Four sprung struts carry a toy truck. Each has a body, a coil spring and the rod described here, which slides in the body. We need 240,000 rods a year.

Datum: the centre of the body's upper eye, measured down the strut when it is fully open.

- The lower eye turns on a post of 4 mm, centred at 52.7 mm. The post leaves 4.4 mm of width, and the strut leans on it by a few degrees.
- The spring is 9 mm outside and 7 mm inside. It ends at 45.2 mm, and pushes with 1.6 to 9.9 N.
- The body's bore is 3.9 mm at its mouth, at 32 mm, and narrows slightly inward. Its side window runs from 5.05 to 13.2 mm.
- The stroke is 5.4 mm. The rod must stop at both ends of it, and can't come out.
- When shut, the strut takes up to 93 N. When open, it is pulled with up to 30 N.
- There is no oil or grease.

The rod slides dry, so I mould it in acetal. The mould parts along the axis, in line with the eye's bore and a cross hole, and needs no slides.

The shaft is 3.4 mm across and starts at 10.45 mm. After 5.4 mm of stroke its tip meets the window's end at 5.05, which is the bump stop. A steel pin of 1.5 mm goes through the rod 2 mm from the tip. It rests on the window's other end at 13.2 mm when the strut is open, and so holds the rod in.

A flange 9.6 mm across carries the spring, and a collar of 6.7 mm centres it.

The eye is 3 mm wide and bears on a land of only 1 mm. From there its bore flares to both sides, so the strut can lean without binding.

The thinnest place is beside the pin's hole, at about 4.3 mm². There the 93 N of the shut strut gives at most 22 MPa, and the pull of 30 N gives 7 MPa.

The model, in CadQuery:

```python
"""Shock rod."""

import math
import cadquery as cq

POST_D = 4  # the post that the eye turns on
SHOCK_TOP, SHOCK_FOOT = (49.2, 27.8, 87), (91.5, 32.5, 56)
SHOCK_L = math.dist(SHOCK_TOP, SHOCK_FOOT)
EYE_D = 8
EYE_W = 3
ROD_D = 3.4
STOP_PIN = (1.5, 6)
SEAT_D = 9.6
SEAT_T = 1.5
SPRING_D = 9
SPRING_WIRE = 1
SPRING_AT = 14.7
SPRING_L = 30.5
SPRING_PILOT = SPRING_D / 2 - SPRING_WIRE - 0.15
ROD_TIP = SPRING_AT - SEAT_T - STOP_PIN[0] / 2 - 2


def turned(profile, plane):
    """A solid of revolution about the workplane's y, from (radius, place) along its outside."""
    points = [(0, profile[0][1]), *profile, (0, profile[-1][1])]
    return plane.polyline(points).close().revolve(360, (0, 0, 0), (0, 1, 0))


def shock_eye(rod, z):
    """A loose eye that bears on a short land and flares to both sides, so that the shock can lean on its post."""
    at = cq.Workplane("XY", origin=(0, 0, z))
    w, r = EYE_W / 2, POST_D / 2 + 0.16
    eye = turned([(EYE_D / 2 - 0.6, -w), (EYE_D / 2, -0.4), (EYE_D / 2, 0.4), (EYE_D / 2 - 0.6, w)], at)
    hole = turned([(r + 0.5, -w - 0.5), (r, -0.5), (r, 0.5), (r + 0.5, w + 0.5)], at)
    return rod.union(eye).cut(hole)


def make_shock_rod():
    seat = SPRING_AT + SPRING_L
    rod = turned(
        [
            (ROD_D / 2 - 0.3, ROD_TIP),
            (ROD_D / 2, ROD_TIP + 0.3),
            (ROD_D / 2, seat - 1.6),
            (SPRING_PILOT - 0.2, seat - 1.2),
            (SPRING_PILOT, seat),
            (SEAT_D / 2, seat),
            (SEAT_D / 2, seat + 1.1),
            (1.9, seat + SEAT_T),
            (1.4, SHOCK_L - 2.7),
        ],
        cq.Workplane("XZ"),
    )
    rod = shock_eye(rod, SHOCK_L)
    pin_hole = (
        cq.Workplane("XZ")
        .center(0, ROD_TIP + 2)
        .circle((STOP_PIN[0] - 0.04) / 2)
        .extrude(3, both=True)
    )
    return rod.cut(pin_hole)


result = make_shock_rod()
```
